On top of a truck's post sits a flared head that carries a navigation scanner. It is built from four faces; you design the one towards the load. 300 a year.

Heights are from the floor, other sizes from the post's axis.

- Post: 57.15 mm square, top at 1,650 mm. Two M4 threads at ±14 mm, height 1,637 mm.
- Lid: a plate 123 mm square and 9.5 mm thick, top at 1,812 mm. One M4 thread in the middle of its edge, at 1,807 mm.
- The two neighbouring faces follow the same flare and are welded to this one's edges.

The scanner and lid weigh about 1 kg and must not shake as the truck brakes. Stay within 75 mm of the axis, because a tall load can stand right behind it. The lid must come off for service.

The face has to grow from a 57 mm post to a 123 mm lid, so it is one strip of 1.52 mm DC01, cut and folded twice. Once welded to its neighbours it forms a closed box, which is stiff enough for a 1 kg scanner at this thickness.

The lower 28 mm stands upright, 0.3 mm off the post, so that the head slides over it after painting. Two 4.5 mm holes there take the screws into the post. From 1,652 to 1,767 mm the face leans out by about 16°, and its edges spread from 61 to 127 mm wide. The last 45 mm is upright again, with one 4.5 mm hole, so the lid can be unscrewed from outside. Its inner face stands 61.8 mm from the axis, 0.3 mm off the lid's edge, and the other faces share this flare, so the gap runs all round. With the faces at 61.5 mm, tight on the lid, the lid would jam once painted and wouldn't lift out. The screw draws the face against it.

The outer face ends 63.3 mm from the post's axis, 11.7 mm inside the limit. It also has a 25 mm hole in the flare and a 9 mm hole above it.

The part in CadQuery (millimetres):

```python
"""Head back."""

from math import atan2, hypot, tan
import cadquery as cq

T2 = 1.52
T10 = 9.53
SLIP = 0.3  # a side, between coated pieces that slide together
CLEAR = {3: 3.4, 4: 4.5, 5: 5.5, 6: 6.6, 8: 9, 10: 11, 12: 13.5}
POST, LID = 57.15, 123
HEAD_Z, HEAD_HOLE_Z, LAMP_Z = (1624, 1652, 1767, 1812), 1711, 1783
NECK_HALF = POST / 2 + SLIP + T2
HEAD_HALF = LID / 2 + SLIP + T2  # the painted lid must lift out
POST_SCREWS = [(x, z) for z in (1592, 1615, 1637) for x in (-14, 14)]
LID_SCREW_Z = HEAD_Z[3] - T10 / 2

out, up = HEAD_HALF - NECK_HALF, HEAD_Z[2] - HEAD_Z[1]
length = hypot(out, up)
rise = T2 * tan(atan2(out, up) / 2)  # from a bend's outer corner to its inner one

# Folded sheet, with an inner bend radius of T2
path = [(NECK_HALF, HEAD_Z[0]), (NECK_HALF, HEAD_Z[1]), (HEAD_HALF, HEAD_Z[2]), (HEAD_HALF, HEAD_Z[3])]
inside = [(y - T2, z + dz) for (y, z), dz in zip(path, (0, rise, rise, 0))]
sheet = cq.Workplane("YZ").polyline(path + inside[::-1]).close().extrude(HEAD_HALF, both=True)
for (y, z), r in [(path[1], T2), (inside[1], 2 * T2), (path[2], 2 * T2), (inside[2], T2)]:
    sheet = sheet.edges("|X").edges(cq.selectors.NearestToPointSelector((0, y, z))).fillet(r)

# The plane of the flare: its y runs up the slope from the lower bend
flare = cq.Plane(origin=(0, *path[1]), xDir=(1, 0, 0), normal=(0, -up, out))
trim = (
    cq.Workplane(flare)
    .polyline([
        (NECK_HALF, -40),
        (NECK_HALF, 1),
        (HEAD_HALF - 0.4, length - 1),
        (HEAD_HALF + 1, length - 1),
        (HEAD_HALF + 1, -40),
    ])
    .close()
    .extrude(20, both=True)
)
head_hole = (
    cq.Workplane(flare)
    .center(0, length * (HEAD_HOLE_Z - HEAD_Z[1]) / up)
    .circle(25 / 2)
    .extrude(5, both=True)
)
screw_holes = (
    cq.Workplane("XZ")
    .pushPoints([(0, LID_SCREW_Z), *POST_SCREWS[4:]])
    .circle(CLEAR[4] / 2)
    .extrude(-HEAD_HALF)
)
lamp_hole = cq.Workplane("XZ").center(0, LAMP_Z).circle(9 / 2).extrude(-HEAD_HALF)

result = (
    sheet
    .cut(trim)
    .cut(trim.mirror("YZ"))
    .cut(head_hole)
    .cut(screw_holes)
    .cut(lamp_hole)
)
```
